Weatherproof body for a camera at the end of a tilting shaft. One design serves the left and the right side; 300 a year. Datum: the tilt axis at mid-length, forward and up.

- Inner wall: bears on a 25 mm shaft end with an 11 mm cable bore, four M4 threads on an 18 mm circle at 45°, and, at the left end only, 3 mm pins 9 mm fore and aft.
- Round the shaft, a centring flange: four M5 on a 50 mm circle at 45°, and a 4 mm dowel 25 mm forward.
- The M4 screws go in from inside, reached through the outer wall.
- Outer wall: a sunshield on two M4 screws, 62 forward and 84 back.
- End caps are pulled onto flat gaskets by four M4 rods inside, 25 either side and 34 above and below the middle.
- Camera block 50 wide, 58 high, its lens reaching 104 forward.
- 2.4 kg with ice, 5 g jolts.

The body is one section from end to end, so it is extruded in 6063 and sawn. The ends are faced to 194 mm for the gaskets.

The section is 82 × 102 mm. Its flat sides are 6 mm thick, because they hold the threads: an M5 gets 7.5 turns there. The arched top and bottom hold none and are 3 mm. Inside, the arches leave about 3 mm beyond the tie rods, and the 70 mm width takes the camera block.

The inner wall has a 10 mm cable hole, clearance holes for the four shaft screws, and holes for both pins and the dowel. Opposite it, the outer wall has a 26 mm hole. The four screw heads span 18 + 7 = 25 mm, so every one can be reached through it; a plug closes it afterwards.

The four M5 threads, the dowel hole and the sunshield's two M4 threads also go right through the 6 mm walls, and the flange's O-ring seals only round the shaft. Left dry, these seven holes would let rain in, so the six screws are set in medium threadlocker and the dowel in retaining compound, all round, to close them. The sunshield comes off whenever the shaft screws are to be reached; its two screws then go back in fresh threadlocker.

A jolt on 2.4 kg is 118 N, 41 mm from the shaft's end: 4.8 N m, or about 130 N on each of the upper two M4.

The part in build123d (millimetres):

```python
"""Camera housing. Its inner wall is bolted to the end of the tilt shaft, through a plugged hole under the sunshield.
The left one sits on a dowel and a diamond pin; the play in the bolt holes lines the right one up with it.
z looks forward and y is up, with the inner wall at -x; the right one is turned half round z."""

import math
from build123d import *

TILT_BORE = 11
CASE_W = 82
CASE_H = 102
CASE_L = 194
CASE_ARCH = 48
CASE_CORNER = 14
CASE_WALL = 3
CASE_SIDE = 6
FLANGE_PCD = 50
FLANGE_DOWEL = (-25, 0)
SHAFT_PCD = 18
SHAFT_DOWEL = (3, 12)
ACCESS_D = 26
SHIELD_SCREWS = (62, -84)
CLEAR = {3: 3.4, 4: 4.5, 5: 5.5, 6: 6.6, 8: 9}
DOWN = (Align.CENTER, Align.CENTER, Align.MAX)


def circle(diameter, count, start=0):
    return [(diameter / 2 * math.cos(math.radians(start + 360 * k / count)), diameter / 2 * math.sin(math.radians(start + 360 * k / count))) for k in range(count)]


def facing(point, normal, x_dir=None):
    """A place whose z points out of a face."""
    return Plane(point, x_dir=x_dir or ((0, 1, 0) if abs(normal[0]) > 0.9 else (1, 0, 0)), z_dir=normal).location


def drill(places, diameter, depth):
    with Locations(*places):
        Cylinder(diameter / 2, depth, align=DOWN, mode=Mode.SUBTRACT)


SHAFT_SCREWS = circle(SHAFT_PCD, 4, 45)
SHAFT_DOWELS = circle(SHAFT_PCD, 2)


def case_outline(side=0, arch=0):
    """The section of a camera housing, drawn in by so much at its flat sides and at its arches."""
    with BuildSketch() as outline:
        Rectangle(CASE_W - 2 * side, CASE_H + 2)
        for s in (1, -1):
            with BuildSketch(mode=Mode.INTERSECT):
                with Locations((0, s * (CASE_H / 2 - CASE_ARCH))):
                    Circle(CASE_ARCH - arch)
                with Locations((0, -s * CASE_H / 2)):
                    Rectangle(CASE_W + 20, CASE_H + 20)
        fillet(outline.vertices().filter_by(lambda v: abs(v.X) > 1 and abs(v.Y) > 11), CASE_CORNER - arch)
    return outline.sketch


FLANGE_FACE, ACCESS = facing((-CASE_W / 2, 0, 0), (-1, 0, 0), (0, 0, -1)), facing((CASE_W / 2, 0, 0), (1, 0, 0))

with BuildPart() as housing:
    extrude(case_outline(), amount=CASE_L / 2, both=True)
    extrude(case_outline(CASE_SIDE, CASE_WALL), amount=CASE_L / 2, both=True, mode=Mode.SUBTRACT)
    drill([FLANGE_FACE], TILT_BORE - 1, CASE_SIDE + 1)
    drill([FLANGE_FACE * Pos(p) for p in SHAFT_SCREWS], CLEAR[4], CASE_SIDE + 1)
    drill([FLANGE_FACE * Pos(p) for p in SHAFT_DOWELS], SHAFT_DOWEL[0], CASE_SIDE + 1)
    drill([ACCESS], ACCESS_D, CASE_SIDE + 1)
    # The next seven holes let rain in unless the screws are set in threadlocker and the dowel in retaining compound
    drill([FLANGE_FACE * Pos(p) for p in circle(FLANGE_PCD, 4, 45)], 5, CASE_SIDE + 1)
    drill([FLANGE_FACE * Pos(FLANGE_DOWEL)], 4, CASE_SIDE + 1)
    drill([facing((CASE_W / 2, 0, z), (1, 0, 0)) for z in SHIELD_SCREWS], 4, CASE_SIDE + 1)

result = housing.part
```
